A robot joint has its cable running through the middle. Design the tube that shields the cable from the spinning motor shaft and carries the joint's output angle up to a sensor.

Measure from the output end. The output flange has an 18 bore, 8 deep, where the tube is bonded in from the motor side. From 20.5 to 95.5 the motor shaft turns round the tube at up to 3,000 rpm, with a 20.5 bore. A plain bush with an 18.02 bore steadies the tube from 96.8 to 100.8. A magnet ring with an 18 bore is fixed by an M3 set screw from 102 to 108 and must come off for repairs.

The cable is 4.6 thick, and its crimped contacts are drawn through with it. Loads are slight; 120 a year.

Stock 6061 tube of 19.05 × 1.5 nearly fits as it comes. It leaves 0.7 to the spinning shaft and a 16 bore for cable and contacts. Only the two ends need turning.

Both are taken down to 17.97. At the bottom the reduced length is 8, so the shoulder lands on the flange's face and sets the tube's height while the adhesive cures. At the top the reduction begins at 96.3, half a millimetre below the bush. The tube then runs in the bush with 0.05 of play, and its shoulder doesn't rub.

The same diameter continues to the end at 108 for the magnet ring, so ring and bush slide off upward. Small chamfers lead them on. Left sharp, the bore's own two edges would chafe the cable as the joint turns, so both are chamfered by 0.3 as well. Each end keeps a flat 0.36 wide between its two chamfers.

Turning leaves a wall of 0.96 under the M3 set screw. That is the weak spot, and the screw may only be nipped up lightly.

The model, in build123d:

```python
"""Large cable tube. Its output end is at z = -69: add 69 to z to get the brief's height. Names in _AT count from j.plate, at z = 6."""

from types import SimpleNamespace
from build123d import *

LARGE = SimpleNamespace(
    name="Large", outside=116, top=48, cap=70, cap_round=12, bottom=-65, output=-70, torque=(140, 200),
    port=66, stub=92, port_bore=80, port_deep=10, port_screw=4, port_screw_long=12, window=22,
    collar=86, collar_top=-63, recess=66, pilot=36, output_screw=5, output_screw_long=12, output_pcd=50,
    gear=106, gear_under=-58, gear_top=-36, gear_output=80, gear_screw=4, gear_screw_long=30, gear_screws=12, gear_pcd=94, cam=60, cam_wide=12,
    bearing=6805, web_top=-27, stator=85, air_gap=53, rotor_bore=42, shaft_bore=20.5, plate=6, room=100, post_r=46, star=36, tube=19.05, tube_wall=1.5, board_bore=20, cap_screw=30,
    journal=18, spring=(38, 0.8, 1.5), bus=4.6, motor_lead=3.8)
BOARD_AT = 23
OUTPUT_RING_AT = 27
OUTPUT_RING_HIGH = 6
TUBE_BUSH_AT = BOARD_AT - 1.2
LARGE.plugs = {"J1": (-6, 32, 0, 3.96), "J2": (-2, -32, 0, 3.96), "J3": (-18.5, -22, 0, 3.96), "J4": (-27, 23, 270, 2)}


def outline(*corners, on=Plane.XY):
    """A sketch of a polygon; a corner (x, y, r) is rounded."""
    with BuildSketch(on) as sketch:
        Polygon(*[c[:2] for c in corners], align=None)
        for x, y, r in (c for c in corners if len(c) == 3):
            fillet(sketch.vertices().sort_by_distance((x, y, 0))[0], r)
    return sketch.sketch


def turned(*steps, on=Plane.XY, mode=Mode.ADD):
    """Revolves the corners (diameter, z) about the plane's normal; a corner (diameter, z, c) is chamfered."""
    corners = [Vector(s[0] / 2, s[1]) for s in steps]
    points = []
    for k, (step, corner) in enumerate(zip(steps, corners)):
        others = (corners[k - 1], corners[(k + 1) % len(steps)])
        points += [corner + (p - corner).normalized() * step[2] for p in others] if len(step) == 3 else [corner]
    half = Plane(on.origin, x_dir=on.x_dir, z_dir=-on.y_dir)
    revolve(outline(*[(p.X, p.Y) for p in points], on=half), Axis(on.origin, on.z_dir), mode=mode)


j = LARGE

low, high, bore, end = j.output + 1, j.plate + OUTPUT_RING_AT + OUTPUT_RING_HIGH, j.tube - 2 * j.tube_wall, j.journal - 0.03
foot, neck = j.collar_top + 2, j.plate + TUBE_BUSH_AT - 0.5
with BuildPart() as tube:
    turned((bore, low, 0.3), (end, low, 0.3), (end, foot), (j.tube, foot), (j.tube, neck), (end, neck), (end, high, 0.3), (bore, high, 0.3))

result = tube.part
```
